- Insulates the winding of a 300 V servo motor from the steel of one stator slot.
- The slot is 140 mm long. Its bottom is an arc of 5.81 mm radius over 200°. From there two straight flanks run inward, 5.9 mm each, closing by 20° in all, up to the tooth tips.
- Inside lie 66 enamelled wires of 1.09 mm, which need all the room they can get. They are drawn in by hand after the liner.
- A wedge then closes the slot's mouth; its legs lap the liner by 3 mm from inside.
- The coils bend away beyond both ends of the stack, where the steel has sharp edges.
- Everything is impregnated with resin afterwards. The winding works at about 125 °C.
- 54,000 a year.

Every tenth of thickness costs copper, so the liner is a single sheet of polyester film laminated with fleece, 0.25 mm thick. It is cut flat on a steel-rule die, 31.4 x 145 mm, and wrapped hot over a form.

The bend follows the slot's round bottom through 200°, with 0.04 mm left for resin. The two legs are 5.8 mm long and end at the tooth tips, so no flank is bare and the wedge has film to lap.

At 145 mm it stands 2.5 mm out of the stack at each end. That keeps the wires off the steel's edges where they bend away, and lengthens the path along the surface from copper to iron.

The part in FreeCAD (millimetres):

```python
"""Slot liner. A strip of film wrapped round the slot's bottom, whose centre is its origin."""

from math import cos, radians, sin, tan
import FreeCAD as App
import Part
from FreeCAD import Vector

STACK_LENGTH = 140
SLOTS = 18
SLOT_PITCH = 360 / SLOTS
TOOTH = 3.2
SLOT_SHOULDER = 35.9
SLOT_BOTTOM = 48.5
SLOT_CENTRE = (SLOT_BOTTOM + TOOTH / 2) / (1 + sin(radians(SLOT_PITCH / 2)))
SLOT_RADIUS = SLOT_BOTTOM - SLOT_CENTRE
RESIN = 0.04
LINER, LINER_CUFF = 0.25, 2.5


def slope(length, angle):
    return length * tan(radians(angle))


LINER_LENGTH = STACK_LENGTH + 2 * LINER_CUFF
LINER_RADIUS = SLOT_RADIUS - RESIN - LINER
LINER_WRAP = 180 + SLOT_PITCH
LINER_LEG = (SLOT_CENTRE - SLOT_SHOULDER - RESIN) / cos(radians(SLOT_PITCH / 2)) - slope(SLOT_RADIUS, SLOT_PITCH / 2)  # up to the tooth's tip


def side(radius):
    """One side of the film: leg, arc, leg. Gives its edges and its two tips."""
    c, s = cos(radians(LINER_WRAP / 2)), sin(radians(LINER_WRAP / 2))
    start, end = Vector(radius * c, -radius * s, 0), Vector(radius * c, radius * s, 0)
    first = start + Vector(-s, -c, 0) * LINER_LEG
    last = end + Vector(-s, c, 0) * LINER_LEG
    edges = [
        Part.LineSegment(first, start).toShape(),
        Part.Arc(start, Vector(radius, 0, 0), end).toShape(),
        Part.LineSegment(end, last).toShape(),
    ]
    return edges, first, last


outer, outer_first, outer_last = side(LINER_RADIUS + LINER)
inner, inner_first, inner_last = side(LINER_RADIUS)
profile = Part.Wire(
    outer
    + [Part.LineSegment(outer_last, inner_last).toShape()]
    + inner[::-1]
    + [Part.LineSegment(inner_first, outer_first).toShape()]
)
liner = Part.Face(profile).extrude(Vector(0, 0, LINER_LENGTH))

result = liner
Part.show(result)
```
